Two scrubbing brushes and their motors hang from this plate, which rises and falls under a floor-washing robot. Datum: drive axle centre, x forward, y left, mm.

1. Upright gearmotors stand on it at (201,−112.25) and (166,112.25). Each has a 41.8 spigot and four M6 screws on a 47 radius, at 45° to x. Peak torque is 17 N m.
2. A splash hood is welded beneath, with its outside at radius 124 about each motor, joined by a straight front.
3. Lifting cheeks are welded on top at y ±52 to ±56, x 153 to 221.
4. Ears for the side blades are welded on top, outer faces y ±249, x 98 to 196.
5. An M10×1 water nozzle sits 82 ahead of each motor axis. A hose tee takes an M5 screw at (250,0).
6. Room: x 58 to 340, y ±255.
7. Always wet; 300 a year.

Everything bolts or welds to one plane, so a flat plate is enough: 6 mm S235, laser-cut and tapped. Bare, it would rust in the constant wet, so it is painted all over once hood, cheeks and ears are welded on, with the threads, the motors' holes and the cheeks' pin holes masked. The thickness gives M6 a full diameter of thread. Peak torque puts only 17 / (4 × 0.047) = 90 N on each motor screw.

The outline is two discs of 126 mm radius joined by their tangents. That is 2 mm more than the hood, which leaves a ledge for its weld. A cross strip, 102 mm long and 498 mm wide, reaches out to the ears and is 2 mm longer than they are at each end.

Left whole, the disc round the left motor would reach back to x 40, outside the room. I cut the rear straight at x 62.

The 42 mm holes centre the motors by their spigots, so the screws only clamp. Nozzles and hose tee screw straight into the plate, since nuts underneath could work loose and drop among the turning brushes.

CAD program (OpenSCAD, mm):

```openscad
// Deck plate. x and y run from the drive axle's centre, z up from the plate's underside.

$fn = 96;

BRUSHES = [[201, -112.25], [166, 112.25]];  // right, left
DECK_T = 6;
DECK_R = 126;
DECK_REAR_X = 62;
DECK_HALF = 249;
GUARD_X = [86, 223];
MOTOR_BOLT_R = 47;
TEE_AT = [272, 0];
NOZZLE_R = 82;
TEE_SCREW = TEE_AT - [22, 0];

module box_outline(xs, ys, radius = 0) {
    offset(r = radius) offset(delta = -radius)
        translate([xs[0], ys[0]])
            square([xs[1] - xs[0], ys[1] - ys[0]]);
}

module plan() {
    difference() {
        union() {
            hull()
                for (p = BRUSHES)
                    translate(p) circle(DECK_R, $fn = 360);
            box_outline([GUARD_X[0] + 10, GUARD_X[1] - 25], [-DECK_HALF, DECK_HALF], 3);
        }
        translate([0, -DECK_HALF]) square([DECK_REAR_X, 2 * DECK_HALF]);
    }
}

// All these holes are masked when the welded deck is painted
module holes() {
    for (p = BRUSHES)
        translate(p) {
            circle(d = 42);
            for (a = [45, 135, 225, 315])
                rotate(a) translate([MOTOR_BOLT_R, 0]) circle(d = 6);
            translate([NOZZLE_R, 0]) circle(d = 10);
        }
    translate(TEE_SCREW) circle(d = 5);
}

linear_extrude(DECK_T)
    difference() {
        plan();
        holes();
    }
```
